Cold pump parts in a chiller sweat and may leak. Design the tray beneath them, which leads the liquid out below the cabinet into a hose of 10 mm bore.

Datum: cabinet centre on the base's upper face; x right, y rearward. Drips fall between x −17 and 92, from y 136 to 246, where the lagging ends at the ports. The pump's lagging hangs down to 8 mm above the base.

The base is 2 mm thick. It has 4 mm screw holes at (0, 130) and (76, 130), open from below for 3.5 × 9.5 mm tapping screws, and an 11.5 mm outlet hole at (30, 228). A castor's stud stands up at (76, 200), 12 mm high, with a nut 15 mm across its corners.

Neighbours limit the room: the pump's foot at x −27, the compressor's foot at y 110.5 and the base's rear flange, whose bend starts at y 244 and whose top is 18 mm above the datum.

Liquids are water, glycol and ethanol. Plan for 1,500 a year.

Nothing may leak through the floor, so every feature that crosses it is moulded in one piece with the tray. PP suits water, glycol and ethanol.

The floor inside measures 112 × 124 mm, from x −18 to 94, and runs as far back as the base's flange allows. That is y 241, so with a plain rim, drips from the last 5 mm of lagging would miss the tray and land on the base. The rear wall therefore rises past the 18 mm flange and carries a lip that slopes up and back to y 248, 2 mm behind the last drips. The lip is 1.5 mm thick and clears the flange by 1 mm. Its edge is 21.5 mm high, because the pump goes in from the rear with its foot 22 mm above the base. In front of y 230 the rim is 14 mm high, so the pump's lagging hangs 6 mm below it.

The castor's stud would need a hole. Instead a closed dome with 2 mm walls covers it, 13 mm high inside for the 12 mm stud. The two screw bosses are also closed on top: they are 11 mm high with holes 9 mm deep from below.

The spout reaches 14 mm below the base. It is 10.4 mm across at its tip and about 11 at the base, so a 10 mm hose stretches on to it. The tray's side walls are 2 mm thick with 2° of draft, the spout's wall 1.8 mm with 1.3°. The floor is flat, so a thin film of liquid will stay.

The part in CadQuery (millimetres):

```python
"""Drip tray."""

import cadquery as cq

PILOT = 2.7
DRIP_AT, DRIP_TRAY, DRIP_WALL, DRIP_SPOUT, DRIP_SCREWS = (38, 179), (116, 128, 14), 2, (30, 228), [(0, 130), (76, 130)]
LIP_Y, LIP_TOP, LIP_WALL = (230, 248), 21.5, 1.6  # where the rim starts to climb and where it ends, height there, upright thickness
CASTOR_X, CASTOR_Y = 76, (-200, 200)
CASTORS = [(-CASTOR_X, CASTOR_Y[0]), (CASTOR_X, CASTOR_Y[0]), (-CASTOR_X, CASTOR_Y[1]), (CASTOR_X, CASTOR_Y[1])]

(w, d, h), t = DRIP_TRAY, DRIP_WALL


def tub(inset):
    outline = cq.Sketch().rect(w - 2 * inset, d - 2 * inset).vertices().fillet(8 - inset)
    return cq.Workplane("XY", origin=(*DRIP_AT, inset)).placeSketch(outline).extrude(LIP_TOP - inset, taper=-2)


def cone(r1, r2, height, at, z=0):
    return cq.Workplane(obj=cq.Solid.makeCone(r1, r2, height, pnt=cq.Vector(*at, z)))


def across(width, *profile):
    """A prism along x, about the tray's middle, from (y, z) corners."""
    return cq.Workplane("YZ", origin=(DRIP_AT[0] - width / 2, 0, 0)).polyline(profile).close().extrude(width)


# the rim climbs at the rear to a lip over the base's flange, which leads the last drips forward into the tray
climb = [(LIP_Y[0], h), (LIP_Y[1], LIP_TOP)]
lip = across(w, *climb, *[(y, z - LIP_WALL) for y, z in reversed(climb)])
above = across(2 * w, (0, h), *climb, (LIP_Y[1], 2 * LIP_TOP), (0, 2 * LIP_TOP))

pan = tub(0).edges("<Z").fillet(1 + t).cut(above).union(lip).cut(tub(t))

# a dome over the castor's nut
pan = pan.union(cone(10 + t, 9 + t, h - 1 + t, CASTORS[3])).cut(cone(10, 9, h - 1, CASTORS[3]))

for at in DRIP_SCREWS:
    pan = pan.union(cone(3.8, 3.5, 11, at)).cut(cone(PILOT / 2 + 0.08, PILOT / 2 - 0.08, 9, at))

pan = pan.edges().filter(lambda e: abs(e.Center().z - t) < 1e-3).fillet(1)

pan = pan.union(cone(5.2, 5.6, 18, DRIP_SPOUT, t - 18)).cut(cone(3.4, 3.8, 18, DRIP_SPOUT, t - 18))

result = pan
```
